This part is the vacuum wall round a moving bellows in a slit valve, and it also lines up the actuator with the valve's flange. It is shut in between the two when they are screwed together.

Zero is the flange's rear face; plus is toward the actuator.
- Flange: a 32 mm bore, 7.5 deep, with a 30 degree lead-in 1.5 long. Its flat rear face can carry a shoulder.
- Actuator body: a 36 mm bore, 47 deep.
- Bellows ring: a disc of 31.94 mm, from 39 to 47, with its own O-ring, middle at 42.5. It must seal inside this part.
- Bellows: 26 mm outside, sliding lengthwise through the middle.

Inside is 1e-9 mbar, outside air; bake at 150 °C. Both ends must come apart for service. There are two in each valve, so 800 a year.

Each end is a plug-in joint. In front, a 31.94 mm spigot, 7 mm long, enters the flange and carries an O-ring groove with a 29.3 mm floor, which squeezes a 1.78 mm cord by 24%. Behind it the tube steps up to 35.8 mm; that shoulder rests on the flange, and the outside fits the body's 36 mm bore with 0.1 mm all round. So the tube lines up the two.

The rear end is a 32 mm socket, 8 mm deep, for the bellows ring, with a 30 degree lead-in so that its O-ring isn't cut. The total length of 53.8 mm leaves 0.2 mm of end play, so the flange closes on the body and not on the tube.

The 27.5 mm bore gives the bellows 0.75 mm. At the groove the wall is 0.9 mm, where one atmosphere makes under 2 MPa. Turned from 316L and electropolished for the vacuum.

The part in build123d (millimetres):

```python
"""Tube. z = 0 is the spigot's front end and z runs toward the actuator; the flange's rear face, the brief's zero, is at z = 7."""

import math
from build123d import *

EDGE = 0.5
LEAD = 1.5  # length of the 30 degree lead-ins that O-rings pass
LEAD_R = LEAD * math.tan(math.radians(30))
PLAY = 0.06  # off the shaft in sliding fits
END_PLAY = 0.2  # of the tube between flange and actuator body
BONNET_T = 18
GROOVE_W = 2.4
GROOVE_H = 1.35
GATE_GAP = 1
HEAD_L = 25
LIP_T = 1  # weld lips
BELLOWS_L = 29
BELLOWS_Y = HEAD_L + LIP_T - GATE_GAP
SEAT_D = 32  # bores in which the tube's two O-rings seal
FLANGE_T = 8
NECK_L = 2
FLANGE_L = LIP_T + NECK_L + FLANGE_T
FLOOR_Y = BELLOWS_Y + BELLOWS_L + FLANGE_L
TUBE_OD = 35.8
TUBE_ID = 27.5
SPIGOT_L = 7
TUBE_Y = BONNET_T - SPIGOT_L
TUBE_L = FLOOR_Y - END_PLAY - TUBE_Y
TUBE_RING = 3
CUT = Mode.SUBTRACT


def rod(d, z0, z1, mode=Mode.ADD):
    """A cylinder along z at each current location."""
    with Locations((0, 0, (z0 + z1) / 2)):
        Cylinder(d / 2, abs(z1 - z0), mode=mode)


def taper(d0, z0, d1, z1, mode=Mode.ADD):
    with Locations((0, 0, (z0 + z1) / 2)):
        Cone(d0 / 2, d1 / 2, z1 - z0, mode=mode)


def groove(d0, d1, z, width):
    """A turned groove between two diameters, with its middle at z."""
    with BuildPart() as ring:
        rod(max(d0, d1), z - width / 2, z + width / 2)
        Hole(min(d0, d1) / 2, abs(z) + width)
    add(ring.part, mode=CUT)


def rims(part, d, *heights):
    """The round edges of one diameter at these heights."""
    return [e for e in part.edges().filter_by(GeomType.CIRCLE) if abs(2 * e.radius - d) < 1e-3 and any(abs(e.arc_center.Z - z) < 1e-3 for z in heights)]


with BuildPart() as tube:
    rod(SEAT_D - PLAY, 0, SPIGOT_L)
    rod(TUBE_OD, SPIGOT_L, TUBE_L)
    chamfer(rims(tube, SEAT_D - PLAY, 0) + rims(tube, TUBE_OD, TUBE_L), EDGE)
    groove(SEAT_D, SEAT_D - 2 * GROOVE_H, TUBE_RING, GROOVE_W)
    Hole(TUBE_ID / 2)
    rod(SEAT_D, TUBE_L - FLANGE_T, TUBE_L, CUT)
    taper(SEAT_D, TUBE_L - LEAD, SEAT_D + 2 * LEAD_R, TUBE_L, CUT)

result = tube.part
```
